Four of these carry a centrifuge's motor, plate and loaded rotor, together about 0.16 kg. Running speed is 7,000 rpm, and every resonance of this floating drive should be passed by 6,000. Each stands on a 13 mm round seat, over a post that is 5.8 mm across at the top and 6.1 at the foot. A 15 mm washer is clamped on the post's end, 15.4 mm above the seat. The steel plate is 1.2 mm thick with a 10.7 mm hole, has 16 mm of flat round it, and should float 8 mm above the seat. It is dry and warm inside, up to 40 °C outside. The yearly need is 80,000.

The load is under 0.5 N per mount, so a solid rubber bush would be far too stiff. I use a hollow bellows of natural rubber at 30 Shore A, with a 1 mm wall that bends instead of being squeezed. Whether it brings the last resonance under 6,000 rpm has to be tested.

- The middle has a 1.2 mm groove for the plate, between lips that stand out 1.3 mm.
- Inside, the belly clears the post by about 1.4 mm, which lets the plate move sideways.
- Each end narrows to a 5.8 mm bore. It grips the post's foot by 0.3 mm and just fits the top, where the washer holds it.
- The free height is 16 mm, so the washer preloads it by 0.6 mm and it cannot rattle.

Both halves are alike, so it fits either way up. It is compression moulded round a loose mandrel and stripped off.

The model, in build123d:

```python
"""Isolator, as moulded. z = 0 is the middle of the plate groove; the end on the seat is at z = -8."""

from build123d import *

PLATE_T = 1.2
MOUNT_HOLE = 10.7
MOUNT_H = 16
BOSS_D = 6


def profile(*corners, plane=Plane.XZ):
    """A sketch through corners (u, v), or (u, v, radius) where they are rounded."""
    with BuildSketch(plane) as sketch:
        Polygon(*[corner[:2] for corner in corners], align=None)
        for u, v, radius in (corner for corner in corners if len(corner) == 3):
            fillet(sketch.vertices().sort_by_distance((u, v))[0], radius)
    return sketch.sketch


belly, bore, end, lip, wall = MOUNT_HOLE / 2, BOSS_D / 2 - 0.1, MOUNT_H / 2, PLATE_T / 2, 1
shoulder = end - 1.6
half = [(belly, lip), (belly + 1.3, lip), (belly + 1.3, lip + 1), (belly, lip + 1.3), (belly, shoulder, 1.4),
        (bore + wall, shoulder), (bore + wall, end), (bore, end), (bore, shoulder - wall), (belly - wall, shoulder - wall, 0.4)]
with BuildPart() as isolator:
    revolve(profile(*half, *[(r, -z, *radius) for r, z, *radius in reversed(half)]))

result = isolator.part
```
